- One of a pair of tie bars, left and right, in the ankle of a sprung artificial foot. They hold a rocker to the heel.
- Two parallel 10 mm pins, 70.5 mm apart. Each turns in a flanged plain bush of 12 mm outside diameter, 7 mm long over its 1 mm flange, which is 18 mm across.
- Thrust rings on the inner side end 23.9 mm from the foot's middle. Washers on the pins' ends, 18 mm across, start at 31.1 mm.
- Pull in a hard landing: 8.1 kN for the pair.
- With the leg unloaded, an 11.8 mm screw head behind the link must be reachable from the side. It lies 57 mm up from the lower pin and 13 mm toward the heel from the line of the pins.
- 300 a year, and one drawing should serve both sides.

Each bar pulls 4.05 kN. I mill it from 7075 flat bar, 8 mm thick, with round eyes of 10.5 mm radius that leave 4.5 mm of metal round the bushes.

The screw head behind it decides the outline. The edge toward the heel is hollowed by 12 mm radii, and the upper hollow takes in the whole head, so a key goes straight in. The other edge stays straight. The waist is then 12 x 8 mm but lies 4.5 mm off the line of pull: 42 MPa of tension and 95 MPa of bending, about 137 MPa together, which 7075 carries.

The same hollow is repeated at the lower end. Turned end for end, the link fits the other side with its bushes still facing out.

The bushes' flanges sit in recesses 2 mm deep and 18.6 mm across, so the washers run on the flanges and not on the aluminium. Two set-ups make it, and it is anodised black.

The part in CadQuery (millimetres):

```python
"""Heel link."""

import math
import cadquery as cq

LEAD = 0.4  # chamfer round the outline, on both faces
PIN_D = 10
CHEEK_IN, CHEEK_OUT = 24, 32
BUSH_WALL = 1
BUSH_Y = 30
PIVOT_SEAT_D = 18.6
HEEL_LINK_L = 70.5
HEEL_LINK_OUTLINE = [(0, 0, 10.5), (13.5, 18.5, -12), (13.5, HEEL_LINK_L - 18.5, -12), (0, HEEL_LINK_L, 10.5)]


def turn(spot, angle):
    c, s = math.cos(math.radians(angle)), math.sin(math.radians(angle))
    return spot[0] * c - spot[1] * s, spot[0] * s + spot[1] * c


def step(spot, by, angle=0):
    dx, dz = turn(by, angle)
    return spot[0] + dx, spot[1] + dz


def heading(a, b):
    return math.degrees(math.atan2(b[1] - a[1], b[0] - a[0]))


def outline(plane, circles):
    """The closed wire round a string of circles and their tangents."""
    touches = []
    for (*a, ra), (*b, rb) in zip(circles, circles[1:] + circles[:1]):
        outward = heading(a, b) - math.degrees(math.acos((ra - rb) / math.dist(a, b)))
        touches.append((step(a, (ra, 0), outward), step(b, (rb, 0), outward)))
    sketch = plane.moveTo(*touches[0][0])
    for k, (_, end) in enumerate(touches):
        following = touches[(k + 1) % len(touches)][0]
        sketch = sketch.lineTo(*end).tangentArcPoint(following, relative=False)
    return sketch.close()


link = (
    outline(cq.Workplane("XZ", origin=(0, CHEEK_OUT, 0)), HEEL_LINK_OUTLINE)
    .extrude(CHEEK_OUT - CHEEK_IN)
    .faces("<Y or >Y")
    .edges()
    .chamfer(LEAD)
)

# H7 for a flanged bush; the chamfer clears the bend under its flange.
pivots = [(0, 0), (HEEL_LINK_L, 0)]  # (z, x)
bush_d = PIN_D + 2 * BUSH_WALL
link = (
    link.copyWorkplane(cq.Workplane("ZX", origin=(0, BUSH_Y, 0)))
    .pushPoints(pivots)
    .circle(PIVOT_SEAT_D / 2)
    .cutBlind(CHEEK_OUT - BUSH_Y)
    .pushPoints(pivots)
    .cskHole(bush_d, bush_d + 2 * BUSH_WALL, 90)
)

result = link
```
